- Catch on a padlock's sliding bolt; it closes round the fixed bar above.
- Datum: bolt axis. The bar's centre is 39 mm above it; there the bar is eight-sided, 8.9 mm across flats.
- The bolt's flat stem is 4 mm thick and passes right through. It spans 3 mm below to 6.5 mm above the axis, and up to 11 mm above for the first 4 mm.
- In front, the body has a recess 4.8 mm deep, 12.6 mm wide, open upward from 8.3 mm below the axis. Behind, the pull knob has one 1.5 mm deep, 12.1 mm wide, from 8.05 mm below. Lower corners: 2.8 and 2.55 mm radius.
- The knob backs it firmly only up to 12 mm above the axis.
- Load: 1 kN along the bar, at the bar's height, with no lasting bend.
- Must slide on and off the bar by hand. Old-iron look, sheltered use.
- Needed: 60 a year.

The load acts high above its support, so bending decides. The recesses leave room for 6 mm of thickness with 0.3 mm of play, and for a 12 mm neck. Just above the stem's slot the moment is 1,000 × (39 − 12.3) = 26.7 N·m on about 70 mm³: 381 MPa. Mild steel would bend at 235, so I mill the eye from 42CrMo4 flat bar, which I count at 450 MPa after copper brazing.

The slot is 4.1 mm wide and takes the deep part of the stem, which keys the eye upright and gives the braze its area.

The 12 mm hole leaves about 1.1 mm round the bar, enough to slide on by hand. The loop is 21.5 mm across, with 4.75 mm of wall. Radii of 2.5 mm at the foot fit the recess corners. The throat should have the same, but the model leaves its two corners sharp: they must be rounded to 2.5 mm before the eye is milled. Small notches under the loop and two incised lines are ornament, and the edges are chamfered 0.6 mm.

The model, in FreeCAD:

```python
"""Eye."""

import math

import FreeCAD as App
import Part
from FreeCAD import Vector

NOTCH_D = 1.5
NOTCH_DEPTH = 0.6
MARK_DEPTH = 0.3
BRAZE_GAP = 0.1
EYE_T, EYE_Z, EYE_D, EYE_HOLE, EYE_EDGE = 6, 39, 21.5, 12, 0.6
NECK_W = 12
NECK_R = 2.5
EYE_FOOT = 8
THROAT_Z, NECK_LINE_Y, NECK_LINE_Z = 28, 4.3, (16, 27)  # a notch under the loop and a line beside the edge, on each side
STEM_T = 4
STEM_BOTTOM = -3
HEEL_TO = 11
SLOT_INSET = 0.75


def bore(y, z, diameter):
    """A cylinder along X through the eye's thickness."""
    return Part.makeCylinder(diameter / 2, EYE_T, Vector(0, y, z), Vector(1, 0, 0))


def stem_slot(top):
    """The room for the stem's heel in the eye."""
    middle = (STEM_BOTTOM + top) / 2
    r = (STEM_T + BRAZE_GAP) / 2
    z_top = top - SLOT_INSET
    z_bottom = 2 * middle - z_top
    outline = Part.Wire([
        Part.LineSegment(Vector(0, r, z_bottom), Vector(0, r, z_top)).toShape(),
        Part.Arc(Vector(0, r, z_top), Vector(0, 0, z_top + r), Vector(0, -r, z_top)).toShape(),
        Part.LineSegment(Vector(0, -r, z_top), Vector(0, -r, z_bottom)).toShape(),
        Part.Arc(Vector(0, -r, z_bottom), Vector(0, 0, z_bottom - r), Vector(0, r, z_bottom)).toShape(),
    ])
    return Part.Face(outline).extrude(Vector(EYE_T, 0, 0))


def runs_through(edge):
    """True for an edge that runs through the thickness."""
    return edge.BoundBox.XLength > EYE_T / 2


def eye_blank():
    loop_foot = EYE_Z - math.sqrt((EYE_D / 2) ** 2 - (NECK_W / 2) ** 2)
    neck = Part.makePolygon([
        Vector(0, -NECK_W / 2, loop_foot),
        Vector(0, -NECK_W / 2, -EYE_FOOT),
        Vector(0, NECK_W / 2, -EYE_FOOT),
        Vector(0, NECK_W / 2, loop_foot),
    ])
    loop = Part.Arc(
        Vector(0, NECK_W / 2, loop_foot),
        Vector(0, 0, EYE_Z + EYE_D / 2),
        Vector(0, -NECK_W / 2, loop_foot),
    ).toShape()
    blank = Part.Face(Part.Wire(neck.Edges + [loop])).extrude(Vector(EYE_T, 0, 0))
    corners = [e for e in blank.Edges if runs_through(e) and e.BoundBox.ZMax < 0]
    return blank.makeFillet(NECK_R, corners).cut(bore(0, EYE_Z, EYE_HOLE))


def throat_notches():
    return [(side * (NECK_W / 2 + NOTCH_D / 2 - NOTCH_DEPTH), THROAT_Z) for side in (-1, 1)]


low, high = NECK_LINE_Z
eye = eye_blank()
eye = eye.makeChamfer(EYE_EDGE, [e for e in eye.Edges if not runs_through(e)])
eye = eye.cut(stem_slot(HEEL_TO))
for y, z in throat_notches():
    eye = eye.cut(bore(y, z, NOTCH_D))
for side in (-1, 1):
    y = side * NECK_LINE_Y
    diamond = Part.makePolygon([
        Vector(EYE_T + MARK_DEPTH, y, low),
        Vector(EYE_T, y + MARK_DEPTH, low),
        Vector(EYE_T - MARK_DEPTH, y, low),
        Vector(EYE_T, y - MARK_DEPTH, low),
        Vector(EYE_T + MARK_DEPTH, y, low),
    ])
    line = Part.Face(diamond).extrude(Vector(0, 0, high - low))
    eye = eye.cut(line)

result = eye
Part.show(result)
```
